Inside a switchgear box, a moulded terminal base has to sit well above the back, level with the fuses. Design what holds it there.

Datum: the outside of the back (z), the box's centreline (x) and the middle pole (y).

- The base's underside is at z = 120.4. Four 4.8 mm tapping screws come up into it from below at x = −82.8 and −142.8, y = ±40.
- The back is 1.5 mm steel. Four 4.8 mm tapping screws come through it from outside at x = −84.8 and −140.8, y = −126 and 133.
- A plastic shield stands at x = −68, and the end wall's flange at y = −137.8.
- A hand pushing a fuse home can put 150 N on the base, at x = −49 and y = −80, 0 or 80.
- Indoor, dry. One per box, 1,000 a year.

A folded strip of 2 mm DC01 does this with four bends and no welding: two feet, two legs and a top. It is laser-cut and zinc plated. The strip is 84 mm wide, enough for both pairs of screws, and stops 2.8 mm short of the plastic shield.

The legs stand 233 mm apart, just inside the foot screws. A push at y = 0 reaches the top through the base's screws, 73 to 80 mm from the legs; one at y = ±80 lands nearer a leg and bends it less. Taken as a simple beam, 150 N gives 5.8 N m. Across the screw holes, where 73 mm of width is left, that is 120 MPa. The push lands 22 mm outside the strip, so it also twists the top, at about 43 MPa in shear. The base, screwed flat on it, shares both.

The feet have 3.8 mm pilot holes, so the screws from outside cut their own thread and nobody has to hold a nut inside the box. The top has 5.5 mm clearance holes, because those screws bite into the moulding.

The part in CadQuery (millimetres):

```python
"""Bridge. Here x counts from the strip's middle, which is at x = -112.75 in the box; the middle pole is at y = -92; z counts from the outside of the back."""

import cadquery as cq

SHEET = 1.5
WALL = 2
PILOT = 3.8
CLEAR = 5.5
PITCH, POLE_Y = 80, -92
BAR_T = 6
TERMINAL_Z = 153.5
FUSE_L = 244.5
FUSE_X = 58.5
FUSE_SEAT = 6.4
NOTCH_H = 17.5
REJECT_L = 40
LOAD_Z = TERMINAL_Z + FUSE_SEAT + NOTCH_H - REJECT_L + BAR_T  # top of the terminal bars on the base: a 40 mm pin stands up from each bar's underside, and the notch in the fuse's blade rests on its tip
CLIP_W = 30
LOAD_CLIP_X = FUSE_X - (FUSE_L - CLIP_W) / 2
DECK = 17
BARRIERS = (-103, -PITCH / 2, PITCH / 2, 103)
LOAD_POSTS = [(x, y) for x in (-34, -94) for y in BARRIERS[1:3]]
BRIDGE_X, BRIDGE_Y, BRIDGE_TOP = LOAD_CLIP_X - 64, (-205, 28), LOAD_Z - BAR_T - DECK
BRIDGE_FIX = [(BRIDGE_X + x, y) for x in (-28, 28) for y in (BRIDGE_Y[0] - 13, BRIDGE_Y[1] + 13)]

(near, far), half = BRIDGE_Y, WALL / 2
outline = [
    (near - 21, SHEET + WALL),
    (near - half, SHEET + WALL),
    (near - half, BRIDGE_TOP),
    (far + half, BRIDGE_TOP),
    (far + half, SHEET + WALL),
    (far + 21, SHEET + WALL),
    (far + 21, SHEET),
    (far - half, SHEET),
    (far - half, BRIDGE_TOP - WALL),
    (near + half, BRIDGE_TOP - WALL),
    (near + half, SHEET),
    (near - 21, SHEET),
]
bridge = cq.Workplane("YZ").polyline(outline).close().extrude(42, both=True)

# bends, at an inside radius of WALL
for y, out in ((near, -half), (far, half)):
    for corner, radius in (
        ((0, y + out, SHEET + WALL), WALL),
        ((0, y - out, SHEET), 2 * WALL),
        ((0, y - out, BRIDGE_TOP - WALL), WALL),
        ((0, y + out, BRIDGE_TOP), 2 * WALL),
    ):
        bridge = bridge.edges("|X").edges(cq.selectors.NearestToPointSelector(corner)).fillet(radius)

result = (
    bridge.copyWorkplane(cq.Workplane("XY", origin=(0, 0, BRIDGE_TOP)))
    .pushPoints([(x - BRIDGE_X, y) for x, y in BRIDGE_FIX])
    .hole(PILOT)
    .pushPoints([(LOAD_CLIP_X + x - BRIDGE_X, POLE_Y + y) for x, y in LOAD_POSTS])
    .hole(CLEAR)
)
```
